This cover closes the palm side of a prosthetic wrist's bending drive against knocks and fingers; ten a year. Take the bending axis as zero, x toward the fingers and y toward the back of the hand: the drive's frame is 33 mm wide with its palm face at y = -10, where M2.5 threads wait at x = -22, 14 mm to each side, a round ring of 59 mm ends at x = -44, and a matching back cover meets this one at y = 0. The hand swings 90° toward the palm and 60° back on two arms that lie 18 to 24 mm from the middle, with a cable beside one of them that enters at the rear on that side, and its cross member passes 27 mm from the axis and meets the arms in inside corners of 3.2 mm radius.

The hand sweeps round the front of this cover, so I give it a nose turned about the bending axis with a radius of 25.8 mm. The cross member then passes the nose with 1.2 mm to spare, and the skin's front edge with 0.5 mm, just before full flexion. Its rounded corners sweep past the inner edges of the arms' slots. With those edges 1.1 mm from the arms, only 0.3 mm would be left at the corners, which the print's tolerance and the play of the screws can use up. So I set the edges 2 mm from the arms, which leaves 0.9 mm at the corners and a gap that no finger enters. But where an arm has swung away, its slot stands open 8.6 mm wide, and 12.7 mm on the cable's side. A fingertip can get in there and be pinched as the hand bends, so the prosthesis's instructions must warn of it. The back cover has the same nose, and I ask its designer to set its slots' inner edges 2 mm from the arms too. From there the skin narrows to 58 mm at the rear, to run into the round ring.

It is a free curved shape with deep posts and open slots, and at ten a year I print it in nylon powder with a 1.6 mm wall. Two slots let the arms swing; the one on the cable's side is 4 mm wider, and a notch at the rear edge lets the cable in. Two 8 mm posts reach from the skin down to the frame. Their screw heads sit deep inside, with 2 mm of nylon under them, so short screws do and nothing stands out. The edge stops 0.1 mm short of the middle, so the two covers don't jam.

The part in CadQuery (millimetres):

```python
"""Wrist palm shell."""

from math import cos, pi, sin
import cadquery as cq

FLEXOR_IN = 11.5
FLEXOR_OUT = 16.5
FLEXOR_Y = (-10, 22)
YOKE_IN = 18
YOKE_OUT = 24
WRIST_ROWS = [(-43.6, -29, 29, -29, 29, 2), (-28, -26.3, 29, -33, 33, 2.4), (-12, -26, 29, -36, 36, 2.8), (3, -26.3, 28.5, -37, 37, 3)]
NOSE_R, NOSE_W, SHELL_T, WRIST_SCREW_X = 25.8, 66, 1.6, -22


def block(x, y, z):
    """A box between pairs of limits."""
    return (
        cq.Workplane("XY")
        .box(x[1] - x[0], y[1] - y[0], z[1] - z[0], centered=False)
        .translate((x[0], y[0], z[0]))
    )


def both(half):
    return -half, half


def oval(x, y0, y1, z0, z1, n, wall=0):
    """A shell's outline across X; n is 2 for an ellipse, more for a fuller one."""
    def reach(a):
        return (abs(cos(a)) ** n + abs(sin(a)) ** n) ** (-1 / n)
    turns = [2 * pi * (k + 0.5) / 32 for k in range(32)]
    points = [
        cq.Vector(
            x,
            (y0 + y1) / 2 + ((y1 - y0) / 2 - wall) * reach(a) * cos(a),
            (z0 + z1) / 2 + ((z1 - z0) / 2 - wall) * reach(a) * sin(a),
        )
        for a in turns
    ]
    return cq.Wire.assembleEdges([cq.Edge.makeSpline(points, periodic=True, parameters=list(range(33)))])


def skin(rows, wall=0, past=(0, 0)):
    """A smooth solid through rows; with wall, the room inside. It runs past each end by that much, or stops short where past is negative."""
    rows = [(rows[0][0] - past[0], *rows[0][1:]), *rows[1:-1], (rows[-1][0] + past[1], *rows[-1][1:])]
    return cq.Workplane(obj=cq.Solid.makeLoft([oval(*row, wall) for row in rows]))


WALL_MID = (FLEXOR_IN + FLEXOR_OUT) / 2
WRIST_SHELL_SCREWS = [(WRIST_SCREW_X, z) for z in both(WALL_MID)]


def nose(wall):
    r, half, corner = NOSE_R - wall, NOSE_W / 2 - wall, 15 - wall
    return (
        cq.Workplane("XZ")
        .moveTo(0, -half)
        .lineTo(corner - r, -half)
        .tangentArcPoint((-r, corner - half), relative=False)
        .lineTo(-r, half - corner)
        .tangentArcPoint((corner - r, half), relative=False)
        .lineTo(0, half)
        .close()
        .revolve(360, (0, 0, 0), (0, 1, 0))
    )


def screw_cylinders(d, start, depth):
    """Cylinders on the screws' axes, running outwards from start."""
    return (
        cq.Workplane("XZ", origin=(0, FLEXOR_Y[0], 0))
        .workplane(offset=start)
        .pushPoints(WRIST_SHELL_SCREWS)
        .circle(d / 2)
        .extrude(depth)
    )


room = (
    skin(WRIST_ROWS, SHELL_T, (0.2, -SHELL_T))
    .union(nose(SHELL_T).intersect(block((0, 40), both(40), both(40))))
    .cut(screw_cylinders(8, 0, 20))
)

shell = (
    skin(WRIST_ROWS)
    .union(nose(0).intersect(block((2, 42), both(40), both(40))))
    .cut(room)
    .cut(block(both(60), (-0.1, 60), both(60)))
)

for z0, z1 in ((YOKE_IN - 2, YOKE_OUT + 0.6), (-YOKE_OUT - 4.7, 2 - YOKE_IN)):  # slots for the swing of the yoke, its rounded inside corners and its cable
    shell = shell.cut(
        cq.Workplane("XY")
        .workplane(offset=z0)
        .polyline([(-17, -40), (40, -40), (40, 40), (13, 40), (-8, 2)])
        .close()
        .extrude(z1 - z0)
    )

shell = shell.cut(block((-60, WRIST_SCREW_X), both(3), (-45, -20)).edges("|Z").fillet(2.5))  # the cable's way in
shell = shell.cut(screw_cylinders(2.9, -1, 26))
shell = shell.cut(screw_cylinders(5.2, 2, 23))

result = shell
```
